Two of these tilt a laptop cooling pad, so 200,000 a year. Each folds into a pocket under the pad and swings out 110°.

Datum: the pivot axis, y to the rear, z up, leg folded forward. The pocket is 30.4 mm wide, roof at z = 3.5, front end at y = -42, open below; a folded leg must stay above z = -9. Its walls have 4 mm round sockets on the axis, open upward, reaching 17.8 mm from the centreline, and detents 8 mm from the axis for both end positions: folded, a round-bottomed notch 3.2 mm wide, open upward and as deep as the sockets; open, an upright groove of 1.7 mm radius about a line 14.4 mm from the centreline, so 2.8 mm wide at the wall's face and 16.1 mm from the centreline at its deepest. The rear wall, 3.5 mm from the axis and leaning 20°, is the stop. Four ribs, 1.5 mm thick at 4.5 mm pitch, hang from the roof between y = -9.5 and -2, down to z = 0.5, hollowed to a 3.5 mm radius about the axis; they can take thrust.

Open, the foot must reach 28 to 35 mm below the axis and carry 26 N on a desk. It should open with a fingernail, 10 N at most, and go in without tools.

The sockets are open upward, so pins alone can't carry the foot's 26 N. I give the leg a knuckle of 3.3 mm radius, which bears on the hollowed ribs, and the pins only locate it.

It is moulded in ABS, parted through the pivot. The pins, 3.6 mm thick, sit on two springy arms, 25.5 mm long and 2.2 mm thick. They stand out 2.4 mm, so each arm bends 2.2 mm on the way in: 3 x 2.2 x 2.2 / (2 x 25.5²) = 1.1% strain, which ABS stands. A slanted lead-in on each pin does the bending. A bump on each arm, 1 mm proud, drops into the detents.

Between the arms the leg is a channel 16.2 mm wide, which clears the four ribs when folded. At 7 mm thick, its back lies flat on the stop at 110°, and the foot is then 31 mm below the axis. The end is stepped into four teeth, with a hold for the fingernail behind them.

The part in OpenSCAD (millimetres):

```openscad
// Leg. Folded, about its pivot: a channel with a toothed foot, between two springy arms that carry the pins and the bumps.

$fn = 96;
eps = 0.01;

WALL = 2;
DRAFT = 1;
PLAY = 0.2;
ROOT = 0.5;

LEG_T = 7;
TEETH = 4;
TOOTH_PITCH = 2.1;
TOOTH_RISE = 1.8;
TOOTH_DEPTH = 0.6;
LEG_L = 34;
LEG_W = 30;

ARM_L = 25.5;
ARM_T = 2.2;
ARM_H = 6.2;
ARM_SLOT = 2.5;
PIN = 3.6;
PIN_L = 2.4;
PIN_LEAD = 1.8;
KNUCKLE = 3.3;
KNUCKLE_T = 2.4;
NAIL_HOLD = 4;

BUMP_Y = -8;
BUMP = 1;
BUMP_R = 1.6;
BUMP_X = LEG_W / 2 + BUMP - BUMP_R;

half = LEG_T / 2;
// each tooth is [along, down] from its start; the last one runs on into the top
LEG_TEETH = [
    for (k = [0 : TEETH - 1], p = [[0.1, 0], [0.5, 0], [0.8, TOOTH_DEPTH]])
        if (k < TEETH - 1 || p[0] < 0.5)
            [-LEG_L + (k + p[0]) * TOOTH_PITCH, half - (TEETH - 1 - k) * TOOTH_RISE - p[1]]
];

tip = LEG_TEETH[0][0];
heel = -ARM_L - WALL;
inner = LEG_W - 4 * ARM_T - 2 * ARM_SLOT;
slot_x = (LEG_W - 2 * ARM_T - ARM_SLOT) / 2;
channel_l = ARM_L + KNUCKLE - KNUCKLE_T;

pin_end = LEG_W / 2 + PIN_L;
lead_y = PIN / 2 - PIN_LEAD;
lead_l = PIN_L - PLAY;

// extrudes a [y, z] profile along x
module along_x(length) {
    rotate([90, 0, 90]) linear_extrude(length) children();
}

// a rounded rectangle that widens upwards by the draft
module drafted_pocket(width, length, r) {
    hull()
        for (x = [-1, 1], y = [-1, 1])
            translate([x * (width / 2 - r), y * (length / 2 - r), 0])
                cylinder(h = LEG_T, r1 = r, r2 = r + LEG_T * tan(DRAFT));
}

module profile() {
    polygon(concat(
        LEG_TEETH,
        [[-WALL, half]],
        [for (i = [0 : $fn / 2]) let (a = 90 - i * 360 / $fn) KNUCKLE * [cos(a), sin(a)]],
        [[-WALL, -half], [tip, -half]]
    ));
}

module sides() {
    top_x = LEG_W / 2 - LEG_T * tan(DRAFT);
    rotate([90, 0, 0])
        linear_extrude(3 * LEG_L, center = true)
            polygon([
                [LEG_W / 2, 0], [top_x, LEG_T], [-top_x, LEG_T],
                [-LEG_W / 2, 0], [-top_x, -LEG_T], [top_x, -LEG_T]
            ]);
}

module slot() {
    for (m = [0, 1])
        mirror([0, 0, m])
            translate([0, LEG_L / 2 - ARM_L, 0])
                drafted_pocket(ARM_SLOT, LEG_L, 2 * ROOT);
}

// the arms stay clear of the stops
module clearance() {
    for (x = [-1, 1], z = [-1, 1])
        translate([x * LEG_W / 2, 2 * WALL - ARM_L + LEG_L / 2, z * ARM_H])
            cube([2 * ARM_T + ARM_SLOT, LEG_L, ARM_H], center = true);
}

module channel() {
    translate([0, channel_l / 2 - ARM_L, WALL - half])
        drafted_pocket(inner, channel_l, ROOT);
}

// a hold for the fingernail, behind the teeth
module nail_hold() {
    translate([ARM_T - LEG_W / 2, 0, 0])
        along_x(LEG_W - 2 * ARM_T)
            polygon([
                [heel - NAIL_HOLD, -half],
                [heel - NAIL_HOLD, -half - eps],
                [heel, -half - eps],
                [heel, -half],
                [heel - PLAY, -ROOT]
            ]);
}

// its lead-in is on the side that enters the pocket first
module lead_in() {
    translate([0, 0, -PIN])
        linear_extrude(2 * PIN)
            polygon([
                [pin_end + lead_l, lead_y - PIN_LEAD],
                [pin_end + lead_l, lead_y + 2 * PIN_LEAD],
                [pin_end - 2 * lead_l, lead_y + 2 * PIN_LEAD]
            ]);
}

module pin() {
    difference() {
        translate([LEG_W / 2 - ROOT, 0, 0])
            along_x(PIN_L + ROOT) circle(d = PIN);
        lead_in();
    }
}

module leg() {
    difference() {
        intersection() {
            translate([-LEG_W, 0, 0]) along_x(2 * LEG_W) profile();
            sides();
        }
        for (x = [-slot_x, slot_x])
            translate([x, 0, 0]) slot();
        clearance();
        channel();
        nail_hold();
    }

    for (m = [0, 1])
        mirror([m, 0, 0]) pin();

    for (x = [-BUMP_X, BUMP_X])
        translate([x, BUMP_Y, 0]) sphere(r = BUMP_R);
}

leg();
```
